This pad lags the rear wall of a chiller's cold tank. Two lie one on the other, so we need 3,000 a year.

Datum: the middle of the wall's lower edge, where it meets a 1 mm foot that is folded out to the rear. Sizes in mm, seen from the cabinet's front.

- Wall: 280 wide. The lid's top is 182 up, and further lagging lies on it.
- Side lagging: 20 thick on each side of the tank, ending level with the rear wall. Its raw ends need covering.
- Pipes standing out of the wall: 15 diameter at (-86, 28) and (-86, 155), and 12 diameter at (100, 166).
- Screw heads on the foot begin 23 behind the wall and must stay reachable.

The bath can be at 0 °C in a 25 °C room. Room air must not reach the cold steel, or water will drip onto the electrics below.

Damp air has to be kept off the steel, so the pad is closed-cell rubber foam, which does not soak up water. It is cut on a steel-rule die, a cheap tool for 3,000 a year.

- **Outline:** 320 x 182 mm. The width is the tank's 280 mm plus 20 mm a side, so the pad covers the ends of the side lagging. The height runs from the foot to the lid's top, where the upper lagging closes the edge.
- **Thickness:** 10 mm. Two layers make 20 mm and leave 3 mm to the screw heads. At 0.04 W/mK the wall then takes in 0.04 x 0.058 m² x 25 K / 0.02 m = 2.9 W.
- **Holes:** three of 14.5 mm. On the 15 mm pipes they are undersize, so the foam closes on the steel. The 12 mm pipe has the same hole, which leaves 1.25 mm round it; that gap needs closing from outside.

The part in FreeCAD (millimetres):

```python
"""Back foam, drawn flat: X runs right and Y up as in the brief; Z runs from the pad's rear face toward the cabinet's front."""

import FreeCAD as App
import Part
from FreeCAD import Vector

DECK = 241
TANK = (280, 232)
TANK_T = 1
FOAM_T = 10
FOAM_LAYERS = 2
LAGGING = FOAM_T * FOAM_LAYERS
TANK_FLOOR = DECK + LAGGING
TANK_TOP = 422
LID_T = 2
LID_TOP = TANK_TOP + LID_T
LAGGED, FOAM_H = (TANK[0] + 2 * LAGGING, TANK[1] + 2 * LAGGING), LID_TOP - DECK
FOAM_GRIP = 0.5
PUMP_X = -46
VOLUTE_OUT = (-40, 42)
STUB_D = 15
SUPPLY_X, SUPPLY_Z, RETURN_X, RETURN_Z, OVERFLOW_Z, DRAIN_Z = PUMP_X + VOLUTE_OUT[0], 465, 100, 408, 397, TANK_FLOOR + 9
PORTS = [(SUPPLY_X, SUPPLY_Z), (RETURN_X, RETURN_Z), (SUPPLY_X, OVERFLOW_Z), (SUPPLY_X, DRAIN_Z)]
w = LAGGED[0]
h = FOAM_H - TANK_T
stubs = PORTS[1:]

pad = Part.makeBox(w, h, FOAM_T, Vector(-w / 2, 0, 0))
for x, z in stubs:
    hole = Part.makeCylinder((STUB_D - FOAM_GRIP) / 2, FOAM_T + 2, Vector(x, z - DECK - TANK_T, -1))
    pad = pad.cut(hole)

result = pad
Part.show(result)
```
